We need the trailing arm that carries and lifts the squeegee of a floor robot. Datum: the arm's pivot axis at the robot's middle; y rearward, z up.

- Pivot: an 8 mm rod in two flanged bushes, 10 mm outside, between chassis plates with inner faces 266 mm apart. The bush flanges are 1 mm thick and lie outside the arm.
- The squeegee swings on an upright pin at y 85 in a third such bush. Its sliding disc comes up to z −18.4.
- A tab on the squeegee, 30 mm wide, stands 40 mm ahead of that pin. The arm must stop it at 22° each way.
- Two centring springs hook in at x ±60, y 29, z −38.
- A lifting fork with a 32 × 30 mm foot stands at x −85, y 54, and pulls with up to 300 N.
- Squeegee 4 kg, at y 141. A snag pulls with 100 N, 290 mm off the middle.
- Wet, alkaline. 500 a year.

One piece of 3 mm stainless 304 holds the pivot, the swing pin, the stops and the springs, so their positions come from one laser-cut blank. It takes three bends: an upright ear along each side, and one line for both spring tabs.

The ears' outer faces are 263 mm apart. With the two bush flanges that leaves 0.5 mm a side between the chassis plates. They run on to the rear edge and stiffen the flat web. A snag of 100 N at 290 mm loads the worse pivot with only 29 / 0.26 + 50 = 162 N.

The web's underside lies at z −18, just over the sliding disc. A slot in it takes the squeegee's tab. At 22° the tab's corner reaches 15 cos 22° + 40 sin 22° = 28.9 mm, so the slot ends there on each side and is itself the stop. The spring tabs are 16 mm wide, fold down from the front edge and have 3 mm holes. The three bush seats are reamed to 10 mm in a jig.

CAD program (CadQuery, mm):

```python
"""Yoke. Its pivot axis, the brief's datum, lies here at y 165, z 82."""

import math
import cadquery as cq

SIDES = (1, -1)
STEEL = 3  # the sheet gauge
BEND_RADIUS = 4
LINK_X = 131.5
YOKE_PIVOT = (165, 82)
YOKE_Z = 64
SWING_Y, SWING_RANGE, SWING_STOP, STOP_TAB, YOKE_FRONT = 250, 22, 40, 30, 198
CENTRING_X = 60
CENTRING_Z = 44
SPRING_TAB = 16

CENTRING_START = YOKE_FRONT - BEND_RADIUS
BUSH_D = 10

y, z = YOKE_PIVOT
front, rear = YOKE_FRONT, SWING_Y + 27
length, height = rear - (y - 10), z + 10 - YOKE_Z

# the folded channel
inside = (
    cq.Workplane("XY", origin=(0, rear - length / 2, YOKE_Z + STEEL))
    .rect(2 * (LINK_X - STEEL), length)
    .extrude(height - STEEL)
    .edges("|Y and <Z")
    .fillet(BEND_RADIUS)
)
channel = (
    cq.Workplane("XY", origin=(0, rear - length / 2, YOKE_Z))
    .rect(2 * LINK_X, length)
    .extrude(height)
    .edges("|Y and <Z")
    .fillet(BEND_RADIUS + STEEL)
    .cut(inside)
)

# its outline from the side
side = (
    cq.Workplane("YZ")
    .moveTo(y, z - 10)
    .lineTo(front - 0.8, z - 10)
    .tangentArcPoint((0.8, -0.8))
    .lineTo(front, YOKE_Z - 5)
    .lineTo(rear, YOKE_Z - 5)
    .lineTo(rear, z + 4)
    .tangentArcPoint((-6, 6))
    .lineTo(y, z + 10)
    .threePointArc((y - 10, z), (y, z - 10))
    .close()
    .extrude(140, both=True)
)
part = channel.intersect(side)

part = part.cut(cq.Workplane("YZ").center(y, z).circle(BUSH_D / 2).extrude(140, both=True))
part = part.cut(cq.Workplane("XY", origin=(0, SWING_Y, YOKE_Z - 1)).circle(BUSH_D / 2).extrude(STEEL + 2))

swing = math.radians(SWING_RANGE)
reach = STOP_TAB / 2 * math.cos(swing) + SWING_STOP * math.sin(swing)
part = part.cut(
    cq.Workplane("XY", origin=(0, SWING_Y - SWING_STOP + 4.5, YOKE_Z - 1))
    .rect(2 * reach, 17)
    .extrude(5)
    .edges("|Z")
    .fillet(1)
)  # its ends stop the squeegee's tab

# the centring springs hook into these
bend_z = YOKE_Z - BEND_RADIUS
outer = BEND_RADIUS + STEEL
tab_end = CENTRING_Z - 2 - BEND_RADIUS
diagonal = math.sqrt(0.5)
spring_tab = (
    cq.Workplane("YZ")
    .moveTo(front, YOKE_Z)
    .threePointArc(
        (front - BEND_RADIUS * diagonal, bend_z + BEND_RADIUS * diagonal),
        (CENTRING_START, bend_z),
    )
    .lineTo(CENTRING_START, tab_end)
    .lineTo(CENTRING_START - STEEL, tab_end)
    .lineTo(CENTRING_START - STEEL, bend_z)
    .threePointArc(
        (front - outer * diagonal, bend_z + outer * diagonal),
        (front, YOKE_Z + STEEL),
    )
    .close()
    .extrude(SPRING_TAB / 2, both=True)
    .edges("|Y and <Z")
    .fillet(3)
)
for s in SIDES:
    part = part.union(spring_tab.translate((s * CENTRING_X, 0, 0)))
part = part.cut(
    cq.Workplane("XZ", origin=(0, CENTRING_START, 0))
    .pushPoints([(s * CENTRING_X, CENTRING_Z) for s in SIDES])
    .circle(3 / 2)
    .extrude(4, both=True)
)

result = part
```
